Left side wall of a cabinet with an inset door. Datum: front edge for y, mid-height for z, in mm.

- Floor and top boards are 604 apart. Each has 8 mm dowels entering 20 at y = 46, 136, 250 and 340.
- At y = 78, 193 and 308, cam bolts come down 34 from the top to 15 × 14 cam housings, and 4 mm screws rise 23.5 from below.
- Shelf at z = 0: 8 mm dowels entering 15 at y = 85, 208 and 331.
- Two hinge plates at z = ±204: 4 mm screws entering 9.5, at y = 59 and 79, 16 above and below each centre.
- Back panel: 6 thick, front at y = 370, reaching 7 into the wall, slid in from above.
- Loads: 700 N downwards, and 310 N forwards at the upper hinge if a child hangs on the door.
- The outer face shows and stays whole. 300 a year.

Every fitting has to enter from the inner face or the edges, because the outer face shows. That settles 20 mm of thickness. The 16 mm deep shelf dowel holes leave 4 mm, the 14.5 mm cam pockets leave 5.5 mm, and an 8 mm dowel in the edge has 6 mm on each side.

The panel is edge-glued acacia, routed to 385 × 604 mm, with its edge holes drilled in a jig. The grain stands upright, so the height between the boards hardly changes with moisture.

A groove 6.5 mm wide and 8 mm deep runs the full height, open at the top, so the back can slide down it. It leaves 12 mm of wall, and the panel carries on 8.5 mm behind it to hide the back's edge.

The hinge plates have eight 2.8 mm pilots, 12 mm deep. The front edges are rounded to 4 mm.

CAD program (FreeCAD, mm):

```python
"""Left end."""

import FreeCAD as App
import Part
from FreeCAD import Vector

PANEL = 20
DOOR_H = 598
DOOR_T = 22
GAP = 3
OPEN_H = DOOR_H + 2 * GAP
CASE_D = 385
NOSE_R = 4
BACK_Y = 370
GROOVE_W = 6.5
GROOVE_D = 8
DOWEL = 8
FACE_HOLE = 16
EDGE_HOLE = 21
DOWEL_Y, SHELF_DOWEL_Y = (46, 136, 250, 340), (85, 208, 331)
FIX_Y = (78, 193, 308)  # cam connectors above
CAM_D, CAM_DEEP, CAM_DROP = 15, 14, 34  # 15 mm cam connector, drilling distance 34
SEAT = 0.5  # room under the cams
PILOT = 2.8
SHORT_DEEP = 12
EDGE_DEEP = 26
HINGE_Y = 204
PLATE_Y = DOOR_T + 37
PLATE_PITCH = 32
PLATE_ROW = 20

PLATE_SCREWS = [(y, s * PLATE_PITCH / 2) for y in (PLATE_Y, PLATE_Y + PLATE_ROW) for s in (-1, 1)]
PLATE_HOLES = [(y, s * HINGE_Y + z) for s in (-1, 1) for y, z in PLATE_SCREWS]


def face_hole(y, z, diameter, depth):
    """Hole into the bored face."""
    return Part.makeCylinder(diameter / 2, depth, Vector(PANEL / 2, y, z), Vector(-1, 0, 0))


def top_hole(y, diameter, depth):
    """Hole down into the top end."""
    return Part.makeCylinder(diameter / 2, depth, Vector(0, y, OPEN_H / 2), Vector(0, 0, -1))


def bottom_hole(y, diameter, depth):
    """Hole up into the bottom end."""
    return Part.makeCylinder(diameter / 2, depth, Vector(0, y, -OPEN_H / 2), Vector(0, 0, 1))


panel = Part.makeBox(PANEL, CASE_D, OPEN_H, Vector(-PANEL / 2, 0, -OPEN_H / 2))
nose_edges = [
    e for e in panel.Edges if e.BoundBox.YMax < NOSE_R and e.BoundBox.ZLength > PANEL
]
panel = panel.makeFillet(NOSE_R, nose_edges)

holes = [face_hole(y, 0, DOWEL, FACE_HOLE) for y in SHELF_DOWEL_Y]
holes += [face_hole(y, z, PILOT, SHORT_DEEP) for y, z in PLATE_HOLES]
holes += [face_hole(y, OPEN_H / 2 - CAM_DROP, CAM_D, CAM_DEEP + SEAT) for y in FIX_Y]

holes += [bottom_hole(y, DOWEL, EDGE_HOLE) for y in DOWEL_Y]
holes += [top_hole(y, DOWEL, EDGE_HOLE) for y in DOWEL_Y]
holes += [top_hole(y, DOWEL, CAM_DROP) for y in FIX_Y]
holes += [bottom_hole(y, PILOT, EDGE_DEEP) for y in FIX_Y]

groove = Part.makeBox(
    2 * GROOVE_D, GROOVE_W, OPEN_H, Vector(PANEL / 2 - GROOVE_D, BACK_Y, -OPEN_H / 2)
)

result = panel.cut(holes).cut(groove).removeSplitter()
Part.show(result)
```
